Three of these hold a motor plate parallel to a bulkhead, with gears and swinging blades between the two. That makes 15 a year.

- The facing surfaces are 33 mm apart. This distance sets the blades' plane, so all three must match.
- An M3 screw comes through each plate on the part's axis and reaches 6 mm into it.
- A round weight on a blade swings between the plates. At the end of its normal travel, its surface is 3.3 mm from the part's axis. Just beyond that, the part must stop it.
- The weight strikes between 4.5 and 18.5 mm from the bulkhead, with up to 12 N at motor stall.
- The parts also carry the motor and gears, under 300 g.
- The setting is dry and indoors, and the surface must not dent where it is struck.

A plain round bar tapped at both ends meets every point. The weight sets the diameter: it must clear the part in normal travel, so the radius has to stay below 3.3 mm. Bar of 6 mm leaves 0.3 mm, and the weight touches soon after its normal end.

I use 303 stainless, which turns and taps well, resists dents better than aluminium and needs no coating. The bright bar's surface stays as it is. The lathe only faces the part to 33 mm, chamfers the ends by 0.3 mm and taps them M3, 7.5 mm deep, so the screws do not bottom.

Even if the motor plate's end carried the whole blow, 12 N at 28.5 mm gives 342 N mm. The tapped section, 6 mm outside and 3 mm inside, has a modulus of 20 mm³, so the stress is 17 MPa.

CAD program (CadQuery, mm):

```python
"""Pillar."""

import math
import cadquery as cq

PITCH = {2: 0.4, 2.5: 0.45, 3: 0.5, 4: 0.7}
TAP_DRILL = {2: 1.6, 2.5: 2.05, 3: 2.5, 4: 3.3}
RUN_OUT = 3  # pitches of drilled hole under a blind thread
PILLAR_D = 6
PILLAR_L = 33
PILLAR_THREAD = 7.5


def turned(profile):
    """A solid of revolution about z through (radius, z) points."""
    return cq.Workplane("XZ").polyline(profile).close().revolve(360, (0, 0), (0, 1))


def drill_point(d):
    return d / 2 / math.tan(math.radians(59))


def blind_hole(d, depth, pilot, pilot_depth):
    """A tapped or reamed hole with its drilled run-out and point."""
    return turned([
        (0, 0),
        (d / 2, 0),
        (d / 2, -depth),
        (pilot / 2, -depth),
        (pilot / 2, -pilot_depth),
        (0, -pilot_depth - drill_point(pilot)),
    ])


def blind_thread(m, depth):
    return blind_hole(m, depth, TAP_DRILL[m], depth + RUN_OUT * PITCH[m])


thread = blind_thread(3, PILLAR_THREAD)

result = (
    cq.Workplane("XY")
    .circle(PILLAR_D / 2)
    .extrude(PILLAR_L)
    .edges("%CIRCLE")
    .chamfer(0.3)
    .cut(thread.translate((0, 0, PILLAR_L)))
    .cut(thread.rotate((0, 0, 0), (1, 0, 0), 180))
)
```
